Each barrel of a sand-filled 38 kV outdoor fuse ends in a metal contact sleeve. One design, four a fuse, 2,000 a year.

Datum: the sleeve's outer end face.

- Clip: 38.1 mm wide jaws grip a 76.2 mm diameter with about 60 N each, centred at 46.6 mm (lower end) or 43.6 mm (upper). They pass 80 A.
- Two lugs, 77.5 mm apart with edges at 68.6 mm, carry the upright fuse, 130 N.
- Insulating tube: 69.8 mm outside, bevelled 1.5 mm at 45°, end at 8.35 mm. It needs a gas-tight joint.
- End plate: two arms, 57 mm across the tips, bear inside the end face and bring 40 A.
- Sand is poured and rammed through the end, over windings 42 mm across; then a 47.4 mm spigot closes it.
- A copper block, saddle 76.36 mm, joins the neighbouring sleeve from 14 to 54 mm.
- Outdoors, in pollution.

One thin shell has to be contact, seat, funnel and foot. Copper spun from a disc gives all four in an even 1.2 mm wall, and silver keeps the contact good outdoors. From the block, 20 A flows each way round through 40 × 1.2 mm: 0.4 A/mm². Under the jaws, the tube and its epoxy back it.

From the end inwards:

- **Opening, 48 mm.** It clears the 42 mm windings, so sand falls straight past them, and leaves a 4.5 mm rim under each arm of the end plate for spot welds.
- **Neck, 65 mm, and 45° shoulder.** The tube's bevel seats on the shoulder, which centres it and stops epoxy running through.
- **Straight part, 76.2 mm.** The 73.8 mm bore leaves 2 mm round the tube for epoxy. The lower jaws end 1.3 mm short of the flare.
- **Flare, about 82.5 mm.** It overlaps each lug by 2.5 mm to carry the fuse, and widens the mouth for pouring.

The part in OpenSCAD (millimetres):

```openscad
// Ferrule.

$fn = 180;

FERRULE_D = 76.2;
FERRULE_L = 71;
FERRULE_NECK = 65;
FLARE_D = 83;
FLARE_L = 2.5;
SHOULDER = 6;
FERRULE_T = 1.2;
FERRULE_R = 3;
FERRULE_HOLE = 48;  // the sand is poured and rammed through this hole

ARC_STEPS = 24;

function along(a) = [cos(a), sin(a)];
function left(a) = [-sin(a), cos(a)];
function heading(p, q) = atan2(q[1] - p[1], q[0] - p[0]);

// The [point, heading] pairs around one rounded corner.
function corner(p, a, b, r) =
    let (
        s = sign(b - a),
        centre = p - r * tan(abs(b - a) / 2) * along(a) + s * r * left(a)
    )
    [for (i = [0 : ARC_STEPS])
        let (h = a + (b - a) * i / ARC_STEPS)
        [centre - s * r * left(h), h]];

// A polyline with rounded corners, as [point, heading] pairs.
function fillet_polyline(pts, r) =
    let (
        n = len(pts),
        h = [for (i = [0 : n - 2]) heading(pts[i], pts[i + 1])]
    )
    concat(
        [[pts[0], h[0]]],
        [for (i = [1 : n - 2]) each corner(pts[i], h[i - 1], h[i], r)],
        [[pts[n - 1], h[n - 2]]]
    );

// The section of a strip of even thickness about its middle line.
module band(path, thickness) {
    polygon(concat(
        [for (s = path) s[0] + thickness / 2 * left(s[1])],
        [for (i = [len(path) - 1 : -1 : 0])
            path[i][0] - thickness / 2 * left(path[i][1])]
    ));
}

function ferrule_path() =
    let (
        neck = (FERRULE_NECK - FERRULE_T) / 2,
        wall = (FERRULE_D - FERRULE_T) / 2,
        flare = (FLARE_D - FERRULE_T) / 2
    )
    fillet_polyline([
        [FERRULE_HOLE / 2, FERRULE_T / 2],
        [neck, FERRULE_T / 2],
        [neck, SHOULDER],
        [wall, SHOULDER + wall - neck],
        [wall, FERRULE_L - FLARE_L],
        [flare, FERRULE_L]
    ], FERRULE_R);

module ferrule() {
    rotate_extrude()
        band(ferrule_path(), FERRULE_T);
}

ferrule();
```
